The throwing head of a table tennis ball launcher has a motor and a small circuit board on its right side, and this piece covers them. The player also grips it to roll the head by hand, against up to about 0.45 N m. Origin: the point midway between the two wheels, x right, y rearward, z up. The head's flat side lies at x = 21 and spans y = -30 to 40, z = ±82; a round boss of 31 mm radius runs fore and aft through its middle. The motor, 27.7 mm across, lies at z = 43.5 and reaches x = 51 with its tags. The board covers z = -59 to -29, and its plugs end at x = 37.5 before their wires turn. Two posts for 2.9 mm tapping screws end at x = 38, y = 8, z = ±20. A 4 mm cable arrives from behind at x = 26, z = -30, its plugs and 6.6 mm grommet already fitted. The motor takes up to 1.3 A and gets warm. 20,000 a year.

Motor and board sit at the two ends, with little between them, so the cover has two lobes and a waist. The lobes reach x = 60.5, which leaves over 7 mm past the motor's tags for its leads. The waist comes in to x = 46 and gives fingers a hold for rolling the head.

It is an ABS moulding with 2 mm walls, parted on its rim. The outline stays a little inside the head's flat side, so small errors of fit don't show as an overhanging edge. A cut of 31.2 mm radius clears the boss.

Two wells lead the screws down to the posts at x = 38, and their heads disappear below the surface. Five slots, 2 mm wide, open the waist to the air. They open in the direction the mould draws, so they need no slide. Alone they don't let the motor's warm air out, though: with the head upright they end over 21 mm below the motor, and the air rises into the upper lobe. Five more such slots therefore go through that lobe's outer face, from z = 58 to 66 at the same y, just above the motor; those at the waist let cool air in.

The cable already has its plugs on, so it can't be threaded through a hole. Its opening is a U from the rim, and the grommet slides in before the cover goes on.

The model, in FreeCAD:

```python
"""Side cover right."""

import math
import FreeCAD as App
import Part
from FreeCAD import Vector

THIN = 2
DRAFT = 0.6
CLEAR = 3.2
WELL = 6.2
BAND_HALF = 21
BOSS_R = 31
LOBE_HIGH, LOBE_Y, LOBE_ROUND, LOBE_OUT, LOBE_TIP = 72, (-28, 38.5), (26, 22), 60.5, 54.5
WAIST, WAIST_R, LOBE_R = 46, 52, 26
LOBE_SCREWS, LOBE_SEAT = [(8, -20), (8, 20)], 38
HEAD_INLET = (26, -30)
GROMMET = 6.6


def front(y):
    """Sketch plane (x, z) at y, facing the player."""
    return App.Placement(Vector(0, y, 0), App.Rotation(Vector(1, 0, 0), 90))


def side(x):
    """Sketch plane (y, z) at x, facing right."""
    return App.Placement(Vector(x, 0, 0), App.Rotation(Vector(1, 1, 1), 120))


def polar(r, angle, centre=(0, 0)):
    return Vector(centre[0] + r * math.cos(math.radians(angle)), centre[1] + r * math.sin(math.radians(angle)), 0)


def drift(length):
    """How far a drafted wall moves over that length."""
    return length * math.tan(math.radians(DRAFT))


def joined(arcs):
    """A closed wire of arcs, each given by three points, with straight lines between them."""
    edges = []
    for i, arc in enumerate(arcs):
        edges.append(Part.LineSegment(arcs[i - 1][2], arc[0]).toShape())
        edges.append(Part.Arc(*arc).toShape())
    return Part.Wire(edges)


def bar(a, b, wide):
    """A round-ended bar between two centres."""
    angle = math.degrees(math.atan2(b[1] - a[1], b[0] - a[0]))
    return joined([
        [polar(wide / 2, angle + t, a) for t in (90, 180, 270)],
        [polar(wide / 2, angle + t, b) for t in (-90, 0, 90)],
    ])


def prism(outline, plane, length, far=None):
    """The outline drawn from the plane along its normal, straight or to a far outline."""
    if far:
        solid = Part.makeLoft([outline, far.translated(Vector(0, 0, length))], True, True)
    else:
        solid = Part.Face(outline).extrude(Vector(0, 0, length))
    solid.Placement = plane
    return solid


def round_post(d, at, x, length, draft=True):
    """A round along x at (y, z), widening by the draft."""
    start = Vector(x, *at)
    if draft:
        return Part.makeCone(d / 2, d / 2 + drift(length), length, start, Vector(1, 0, 0))
    return Part.makeCylinder(d / 2, length, start, Vector(1, 0, 0))


def lozenge(ys, high, radii, by):
    """Side view of the cover, grown by so much."""
    y0, y1, z = ys[0] - by, ys[1] + by, high + by
    r0, r1 = radii[0] + by, radii[1] + by
    corners = [
        (r0, 180, (y0 + r0, -z + r0)),
        (r1, 270, (y1 - r1, -z + r1)),
        (r1, 0, (y1 - r1, z - r1)),
        (r0, 90, (y0 + r0, z - r0)),
    ]
    return joined([[polar(r, a + t, c) for t in (0, 45, 90)] for r, a, c in corners])


def lobe_face(inset=0):
    """Front view of a side cover: a hollow waist between two lobes."""
    waist, x = (WAIST + WAIST_R, 0), LOBE_OUT - LOBE_R
    lobe = (x, math.sqrt((WAIST_R + LOBE_R) ** 2 - (waist[0] - x) ** 2))
    inflection = math.degrees(math.atan2(-lobe[1], waist[0] - x))
    to_tip = math.dist(lobe, (LOBE_TIP, LOBE_HIGH))
    leave = math.degrees(math.atan2(LOBE_HIGH - lobe[1], LOBE_TIP - x) - math.acos(LOBE_R / to_tip))
    crown = [polar(LOBE_R - inset, a, lobe) for a in (inflection, 0, leave)]
    tip = polar(40, leave + 90, crown[2])
    flip = lambda p: Vector(p.x, -p.y, 0)
    edges = [
        Part.Arc(flip(crown[0]), Vector(WAIST - inset, 0, 0), crown[0]).toShape(),
        Part.Arc(*crown).toShape(),
    ]
    edges += Part.makePolygon(
        [crown[2], tip, Vector(0, tip.y, 0), Vector(0, -tip.y, 0), flip(tip), flip(crown[2])]
    ).Edges
    edges.append(Part.Arc(flip(crown[2]), flip(crown[1]), flip(crown[0])).toShape())
    return Part.Wire(edges)


def lobe_body(inset=0):
    near = lozenge(LOBE_Y, LOBE_HIGH, LOBE_ROUND, -inset)
    far = lozenge(LOBE_Y, LOBE_HIGH, LOBE_ROUND, -inset - drift(LOBE_OUT))
    body = prism(near, side(BAND_HALF), LOBE_OUT, far)
    body = body.common(prism(lobe_face(inset), front(50), 100))
    if not inset:
        # the rim of the outer face, without the lines across it where its curves meet
        rim = [
            e for e in body.Edges
            if min(v.X for v in e.Vertexes) > WAIST - 1
            and not (isinstance(e.Curve, Part.Line) and abs(e.CenterOfMass.z) < LOBE_HIGH - 5)
        ]
        body = body.makeFillet(1.6, rim)
    return body


def grommet_notch(at, rim):
    """A U from the rim to a grommet's centre, in a sketch whose first axis leads away from the rim."""
    return bar((rim - 5, at[1]), at, GROMMET)


inlet = True

cover = lobe_body().cut(lobe_body(THIN))
cover = cover.cut(Part.makeCylinder(BOSS_R + 0.2, 100, Vector(0, -50, 0), Vector(0, 1, 0)))

within = lobe_body(THIN / 2)
posts = [round_post(WELL + 3.4, at, LOBE_SEAT, 30).common(within) for at in LOBE_SCREWS]
cover = cover.fuse(posts).removeSplitter()

for at in LOBE_SCREWS:
    cover = cover.cut(round_post(WELL, at, LOBE_SEAT + THIN, 30))
    cover = cover.cut(round_post(CLEAR, at, LOBE_SEAT, THIN, draft=False))

for y in (-6, 0, 6, 12, 18):  # vents for the motor
    wide = 2 + 2 * drift(8)
    cover = cover.cut(prism(bar((y, -7), (y, 7), 2), side(WAIST - 3), 8, bar((y, -7), (y, 7), wide)))
    # above it, where its warm air leaves
    cover = cover.cut(prism(bar((y, 59), (y, 65), 2), side(LOBE_TIP - 3), 8, bar((y, 59), (y, 65), wide)))

if inlet:
    cover = cover.cut(prism(grommet_notch(HEAD_INLET, BAND_HALF), front(LOBE_Y[1] + 1), 4))

result = cover.removeSplitter()
Part.show(result)
```
